An operator draws a fuse plug out of its canister by this eye, using a hook stick with a tip up to 18 mm thick, and the eye must hold 2,224 N along the plug's axis. It sits in a slot 4.2 mm wide and 15 mm deep, cut right across a round hub 62 mm in diameter; a 10 mm cross rod passes through hub and slot, 8 mm above the slot's floor, and a closed lever crosses the axis 77 mm beyond the rod. The vaults flood, and 1,500 eyes are needed a year.

A flat plate fits the slot, so the whole piece is one laser-cut blank, 4 mm thick. The root fills the slot, 62 by 15 mm, which keeps the eye from tilting about the rod. The rod's hole is 10.3 mm.

The ring is closed, 36 mm outside and 22 mm inside, which gives an 18 mm tip 4 mm of play. It ends 66 mm from the rod, clear of the lever. Pulled at one point, the ring bends by about 0.32 × 2,224 × 14.5 = 10,300 N·mm. On a 7 by 4 mm section that is 315 MPa, more than annealed 304 can take. I use 17-4PH, aged to a yield of about 800 MPa.

The thinnest place is the 2.85 mm strip between rod hole and slot floor, which takes the rod's reaction. Its shear is 2,224 / (2 × 2.85 × 4) = 98 MPa. The neck is 10 mm wide, with rounded corners at both ends.

The model, in CadQuery:

```python
"""Pulling eye."""

import cadquery as cq

mouth_x = 526
flange_t = 4
hub_r = 31
hub_length = 19
rod_x = 538
rod_r = 5
eye_x = 586
eye_r = 18
eye_hole = 22
eye_neck = 10
eye_t = 4


def eye_blank():
    """A closed ring whose root fills the cap's slot; it counts from the guide rod, which pins it there."""
    back, front, centre = mouth_x + flange_t - rod_x, mouth_x + hub_length - rod_x, eye_x - rod_x
    root = (
        cq.Workplane("XY")
        .moveTo((back + front) / 2, 0)
        .rect(front - back, 2 * hub_r)
        .extrude(eye_t)
        .edges("|Z and >X")
        .fillet(1.5)
    )
    neck = cq.Workplane("XY").moveTo(centre / 2, 0).rect(centre, eye_neck).extrude(eye_t)
    ring = cq.Workplane("XY").moveTo(centre, 0).circle(eye_r).extrude(eye_t)
    holes = (
        cq.Workplane("XY")
        .moveTo(centre, 0)
        .circle(eye_hole / 2)
        .moveTo(0, 0)
        .circle(rod_r + 0.15)
        .extrude(eye_t)
    )
    return (
        root.union(neck)
        .edges("|Z")
        .filter(lambda e: abs(e.Center().x - front) < 0.1 and abs(e.Center().y) < eye_neck)
        .fillet(4)
        .union(ring)
        .edges("|Z")
        .filter(lambda e: centre - eye_r < e.Center().x < centre)
        .fillet(6)
        .cut(holes)
    )


result = eye_blank()
```
